- The emergency stop on top of a robotic mower: found at a glance and hit with a flat hand. 100,000 a year, outdoors.
- Datum: its pivot axis; distances back and up from it, mm.
- Pivot: two cradles of radius 2.3 at 25.5 either side of the middle, open at the top until the cover goes on; its ribs close them 2.45 up.
- Switch plunger: 50 back, tip 3.9 up; switches after 1.2, bottoms at 3.3.
- Return spring: 7 outside, 5.6 inside, 33 back; its top end is 5.8 up.
- Fixed stops on the body, at 15.5 either side (50 back, 3.1 up) and at 42.5 either side (36 back, 5 down), end the swing at 3° and take the blow. A rib 14 back and 3.5 up stops the rise.
- Opening in the cover: 90.6 wide, starting 10 back.
- Window in the body, round the switch: 88 wide, from 43 back to 67 back in the middle and 58 at the sides.

A swing of 3° at 50 mm moves the plunger 2.6 mm. That is past the 1.2 mm at which it switches and short of the 3.3 mm at which it bottoms, so a blow ends on the body's stops and not in the switch.

The button is one injection moulding in orange ASA, which keeps its colour in sunlight. The pad is 89 mm wide and about 52 mm long, to suit a flat hand, under a 2.7 mm roof. A lever 47 mm wide and 3.5 mm thick joins it to a moulded 4.4 mm pivot pin that drops into the cradles. The cover's ribs, 0.25 mm above the pin, keep it there when a blow lands behind the stops. The lever's top face meets the rib and sets the rest position.

Under the roof, one short pin meets the plunger and a 4.4 mm spigot centres the spring. An apron at the rear reaches 9.5 mm lower than the sides.

CAD program (build123d, mm):

```python
"""Stop button. X right, y forward, z up, in the mower's coordinates: the pivot axis lies along x at y = -234, z = 195.5."""

import math
from collections import defaultdict
from build123d import *

STOP_Y = -234
STOP_Z = 195.5
LEVER_T = 3.5
STOP_X = 44.5
BUTTON_LOW = 192.5
BUTTON_ROOF = 201.3
STOP_SPRING_Y, SWITCH_Y, SWITCH_Z, PLUNGER_H = -267, -284, 184, 15.4


def cut(*solids):
    add(list(solids), mode=Mode.SUBTRACT)


def whole(half):
    """The outline of which this is the right half."""
    return [*half, *((-x, y) for x, y in reversed(half) if x)]


def slope(degrees):
    return math.tan(math.radians(degrees))


def shrunk(points, by, closed=True):
    """A polygon with each side moved to its left."""
    out = []
    for k, p in enumerate(points):
        ways = [Vector(*points[(i + 1) % len(points)][:2]) - Vector(*points[i][:2]) for i in (k - 1, k) if closed or 0 <= i < len(points) - 1]
        a, b = (Vector(-w.Y, w.X).normalized() for w in (ways[0], ways[-1]))
        step = (a + b) * (by / (1 + a.dot(b)))
        out.append((p[0] + step.X, p[1] + step.Y, *p[2:]))
    return out


def outline(points, r=0, inset=0, z=0):
    """A polygon with round corners (one radius, or one for each), moved inward by inset."""
    radii = list(r) if isinstance(r, (list, tuple)) else [r] * len(points)
    if sum(a[0] * b[1] - a[1] * b[0] for a, b in zip(points, [*points[1:], points[0]])) < 0:
        points, radii = points[::-1], radii[::-1]
    corners, edges, ends = [Vector(x, y, z) for x, y in shrunk(points, inset)], [], []
    for k, p in enumerate(corners):
        a, b = (p - corners[k - 1]).normalized(), (corners[(k + 1) % len(corners)] - p).normalized()
        radius = radii[k] and max(radii[k] - math.copysign(1, a.cross(b).Z) * inset, 0.3)
        reach = radius * slope(a.get_angle(b) / 2)
        ends.append((p - a * reach, a, p + b * reach))
    for k, (start, way, end) in enumerate(ends):
        edges.append(Edge.make_line(ends[k - 1][2], start))
        if (end - start).length > 1e-6:
            edges.append(Edge.make_tangent_arc(start, way, end))
    return Wire(edges)


def prism(points, z0, z1, draft=0, r=0, inset=0, on=Plane.XY):
    """An outline drawn from z0 to z1, narrowing on the way by its draft."""
    first = outline(points, r, inset, z0)
    if not draft:
        return on.location * Solid.extrude(Face(first), (0, 0, z1 - z0))
    return on.location * Solid.make_loft([first, outline(points, r, inset + abs(z1 - z0) * slope(draft), z1)], ruled=True)


def box(x0, x1, y0, y1):
    return [(x0, y0), (x1, y0), (x1, y1), (x0, y1)]


def across(points, x0, x1, r=0, draft=0, inset=0):
    """A side outline (y, z) drawn along x."""
    return prism(points, x0, x1, draft, r, inset, Plane.YZ)


def turned(points, r=0, at=(0, 0), angle=360):
    """An outline (radius, z) revolved about z."""
    return Pos(*at) * Solid.revolve(Plane.XZ * Face(outline(points, r)), angle, Axis.Z)


def post(at, d, z0, z1, draft=0, on=Plane.XY):
    """A boss or pin of diameter d at z0, narrowing toward z1 by its draft."""
    return on.location * turned([(0, z0), (d / 2, z0), (d / 2 - abs(z1 - z0) * slope(draft), z1), (0, z1)], at=at)


def sharp_edges(solid):
    """The edges at which two faces meet at an angle."""
    normals = defaultdict(list)
    for face in solid.faces():
        for edge in face.edges():
            normals[edge].append(face.normal_at(edge @ 0.5))
    return ShapeList(edge for edge, ways in normals.items() if ways[0].get_angle(ways[-1]) > 20)


def edges_at(solid, *levels):
    """The sharp edges that lie flat at these heights."""
    return sharp_edges(solid).filter_by(lambda edge: any(all(abs((edge @ t).Z - z) < 0.01 for t in (0, 0.5, 1)) for z in levels))


def rounded(solid, r, *levels):
    return solid.fillet(r, edges_at(solid, *levels))


def button_plan(front, side, rear, z):
    x = STOP_X - side
    a, b, c, d = (Vector(*p, z) for p in ((x, -248.5 - front), (-x, -248.5 - front), (-x, -292.5 + rear), (x, -292.5 + rear)))
    return Wire([Edge.make_three_point_arc(a, (0, -259 - front, z), b), Edge.make_line(b, c), Edge.make_three_point_arc(c, (0, -301 + rear, z), d), Edge.make_line(d, a)])


def lever_room():
    return prism(box(-24, 24, -266, -245), STOP_Z, 190, -1)


low, top = BUTTON_LOW, 204
with BuildPart() as button:
    loft([Face(button_plan(*row)) for row in ((0, 0, 0, low), (1.5, 0.3, 4.5, 201.5), (3.5, 1.8, 7.5, top))], ruled=True)
    apron = Solid.make_loft([button_plan(2, 2, 2, low), button_plan(2.2, 2.2, 2.2, 183)], ruled=True)
    add(apron & across([(-310, 170), (-281, 170), (-279, 200), (-310, 200)], -60, 60))
    plans = [Face(button_plan(*row)) for row in ((2.4, 3.6, 3.6, 182), (2.7, 3.9, 3.9, 193), (4.4, 4.2, 7.2, BUTTON_ROOF))]
    cut(rounded(Solid.make_loft([plan.fillet_2d(2, plan.vertices()).outer_wire() for plan in plans], ruled=True), 1.4, BUTTON_ROOF))
    # lever, pivot, spring spigot and the pin that presses the switch
    add(prism(whole([(23.7, STOP_Y), (23.7, -258.3), (10, -261.2)]), STOP_Z, STOP_Z + LEVER_T, 1))
    fillet(edges_at(button.part, STOP_Z + LEVER_T).filter_by(lambda edge: edge.center().Y < -255), 1.4)
    cut(lever_room())
    add(post((STOP_Y, STOP_Z), 4.4, -28, 28, on=Plane.YZ))
    add([post((0, STOP_SPRING_Y), 4.4, top - 2, top - 6, 3), post((0, SWITCH_Y), 4.4, top - 2, SWITCH_Z + PLUNGER_H, 0.6)])

result = button.part
```
